- Carries the rotor of a 400 W motor, drives a coupling at one end and an encoder at the other, at up to 4,500 rpm.
- Datum: the motor's flange face, measured rearward.
- Coupling: plain 14 h6, from the shaft's end at -30 mm to at least -5 mm.
- Shield: a 15.6 mm hole from -3 to -1.5 mm, to be nearly closed.
- Front bearing: bore 15 mm, from 0 to 11 mm, fixed both ways; circlip 15 x 1 in front.
- Two rotor cores: bore 14 H6, together from 21.5 to 68.5 mm, pressed on from the rear.
- Rear bearing: bore 10 mm, inner ring 13.8 mm outside, from 78 to 84 mm.
- Encoder: a shim at 88 mm, then a hub of 6 mm bore and a ring magnet ending at 99.8 mm. An M3 set screw at 92 mm must find the same angle each time.
- Loads: 3.8 N m; 245 N across at -15 mm; 98 N along, both ways.
- 10,000 a year.

Five seats have to run true to one another, so the shaft is turned from C45 bar with stock on them and then ground between centres in one set-up. Reliefs 1.5 mm wide let the wheel finish at the shoulders.

Diameters step down both ways from an 18 mm collar between 11 and 21.5 mm. The collar stops the front bearing on one side and the cores on the other. Everything slides on from its own end.

The core seat is 14.022 mm, a press fit. The bearing journals are 0.004 mm over size. A 13 mm neck gives the rear bearing a shoulder below its 13.8 mm inner ring.

Bending peaks at the front bearing: 245 N x 20.5 mm = 5.0 N m. The highest stress is in the 13.5 mm relief behind the collar, where 4.0 N m remain: 16 MPa, to which peak torque adds 8 MPa of shear. C45 needs no hardening for that.

The encoder's stub is 5.99 mm, so the hub slides on. A flat 2.5 mm from the axis sets its angle.

The part in FreeCAD (millimetres):

```python
"""Shaft. It lies along z, which points to the rear, and its origin lies in the flange face. A name ending in _Y is a distance along z behind that face."""

import math
import FreeCAD as App
import Part
from FreeCAD import Vector

OUTPUT_D, OUTPUT_L = 14, 30  # standard plain shaft 14 h6
OUTPUT_UNDER = 0.005
LEAD_IN, EASE = 0.5, 0.3  # large and small chamfers on seats
SHEET_T = 0.5
SHEETS = 94
STACK_Y, STACK_L = 21.5, SHEETS * SHEET_T
CORE_BORE = 14
CORE_PRESS = 0.022
FRONT_BEARING, FRONT_BEARING_Y = (15, 35, 11, 21.4), 0  # 6202: bore, outside, width, inner ring's outside
REAR_BEARING, REAR_BEARING_Y = (10, 22, 6, 13.8), 78  # 6900, which passes the stator's bore; both bearings have C3 clearance
JOURNAL_OVER = 0.004
JOURNAL_Y, SHAFT_COLLAR_D, SHAFT_NECK_D = -2.5, 18, 13
RELIEF_W, RELIEF_DEPTH, CENTRE_D = 1.5, 0.25, 4
CIRCLIP_GROOVE = 14.3
CIRCLIP_SLOT = 1.1
STUB_D, STUB_PLAY, STUB_FLAT, STUB_FLAT_L = 6, 0.01, 2.5, 5  # the flat clocks the encoder's hub
RETAINER_Y = FRONT_BEARING_Y + FRONT_BEARING[2]
STUB_Y = 88
SHIM_T = 0.5
HUB_Y = STUB_Y + SHIM_T
DISC_Y = 96.5
HUB_SPIGOT_L = 1.3
HUB_L = DISC_Y + HUB_SPIGOT_L - HUB_Y
HUB_SCREW_Y = 92
TURN_MAGNET = (12, 6.1, 2)  # for the counter of whole turns
SHAFT_END_Y = HUB_Y + HUB_L + TURN_MAGNET[2]


def slope(degrees):
    return math.tan(math.radians(degrees))


def ring(outside, bore, height):
    return Part.makeCylinder(outside / 2, height).cut(Part.makeCylinder(bore / 2, height))


def circles(part, diameter, z):
    """The round edges of that diameter about the axis, at that height."""
    return [e for e in part.Edges if isinstance(e.Curve, Part.Circle) and abs(e.Curve.Radius - diameter / 2) < 0.004 and (e.Curve.Center - Vector(0, 0, z)).Length < 0.01]


def shaft_steps():
    """From the output end to the rear: diameter, and the z at which it ends."""
    return [(OUTPUT_D - OUTPUT_UNDER, JOURNAL_Y), (FRONT_BEARING[0] + JOURNAL_OVER, RETAINER_Y), (SHAFT_COLLAR_D, STACK_Y), (CORE_BORE + CORE_PRESS, STACK_Y + STACK_L),
            (SHAFT_NECK_D, REAR_BEARING_Y), (REAR_BEARING[0] + JOURNAL_OVER, STUB_Y), (STUB_D - STUB_PLAY, SHAFT_END_Y)]


def shaft_grooves():
    """Diameter, the z at which it starts, and width: the circlip's groove, and a relief at each ground shoulder."""
    relief = 2 * RELIEF_DEPTH
    return [(CIRCLIP_GROOVE, FRONT_BEARING_Y - CIRCLIP_SLOT, CIRCLIP_SLOT),
            (OUTPUT_D - relief, JOURNAL_Y - RELIEF_W, RELIEF_W), (FRONT_BEARING[0] - relief, RETAINER_Y - RELIEF_W, RELIEF_W),
            (CORE_BORE - relief, STACK_Y, RELIEF_W), (REAR_BEARING[0] - relief, REAR_BEARING_Y, RELIEF_W),
            (STUB_D - relief, STUB_Y, RELIEF_W)]


steps = shaft_steps()
cylinders = []
start = -OUTPUT_L
for d, end in steps:
    cylinders.append(Part.makeCylinder(d / 2, end - start, Vector(0, 0, start)))
    start = end
shaft = cylinders[0].multiFuse(cylinders[1:]).removeSplitter()
shaft = shaft.makeChamfer(LEAD_IN, circles(shaft, steps[0][0], -OUTPUT_L))
shaft = shaft.makeChamfer(EASE, circles(shaft, steps[1][0], JOURNAL_Y) + [e for k in (3, 5, 6) for e in circles(shaft, *steps[k])])
for d, y, width in shaft_grooves():
    shaft = shaft.cut(ring(SHAFT_COLLAR_D, d, width).translated(Vector(0, 0, y)))
for z, direction in ((-OUTPUT_L, 1), (SHAFT_END_Y, -1)):
    shaft = shaft.cut(Part.makeCone(CENTRE_D / 2, 0, CENTRE_D / 2 * slope(60), Vector(0, 0, z), Vector(0, 0, direction)))
shaft = shaft.cut(Part.makeBox(STUB_D, STUB_D, STUB_FLAT_L, Vector(-STUB_FLAT - STUB_D, -STUB_D / 2, HUB_SCREW_Y - STUB_FLAT_L / 2)))

result = shaft.removeSplitter()
Part.show(result)
```
